A dust station's 650 W blower is loud, and its rear wall wants soft pads at three places. One covers the exhaust: from the centre of the slots, these fill 36 mm across and 37.6 up, between two upright walls about 43 to 44 mm apart, with 25 mm of free depth to the blower, and all the air must pass through the pad. The other two only quieten bare wall, where a field 46 mm wide, 50 high and 20 deep is free at each. The air is warm and already filtered; 150,000 pads a year, preferably of one kind.

The exhaust decides the size, and the other two places have room for the same pad, so one die and one stock item serve all three.

The pad is 44 mm wide, so the walls beside the slots touch or pinch it slightly and air can't slip round its sides. At 48 high it overlaps the slots by about 5 mm above and below, and by 4 at each side, which gives its adhesive a rim to hold on.

Open foam 8 mm thick lets the air through and takes some of the blower's whine with it. Ordinary open foam burns readily, though, and this pad lies in the warm exhaust of a mains motor whose brushes spark. So the sheet for all three pads is a flame-retardant open-cell polyurethane, rated HF-1 to UL 94 at 8 mm, which soon goes out by itself. Of the 25 mm behind the slots it leaves 17, so air can spread over the pad's whole face before it enters. A thicker pad would quieten more but choke the blower more. It is a plain rectangle with 2 mm corners, cut from sheet with a steel-rule die.

The model, in CadQuery:

```python
"""Station foam."""

import cadquery as cq

EXHAUST_SIZE = (44, 48)

STATION_FOAM = (*EXHAUST_SIZE, 2, 8)  # length, width, corner, thickness; flame-retardant open-cell polyurethane, UL 94 HF-1


def foam_block(length, width, corner, thickness):
    return cq.Workplane("XY").rect(length, width).extrude(thickness).edges("|Z").fillet(corner)


result = foam_block(*STATION_FOAM)
```
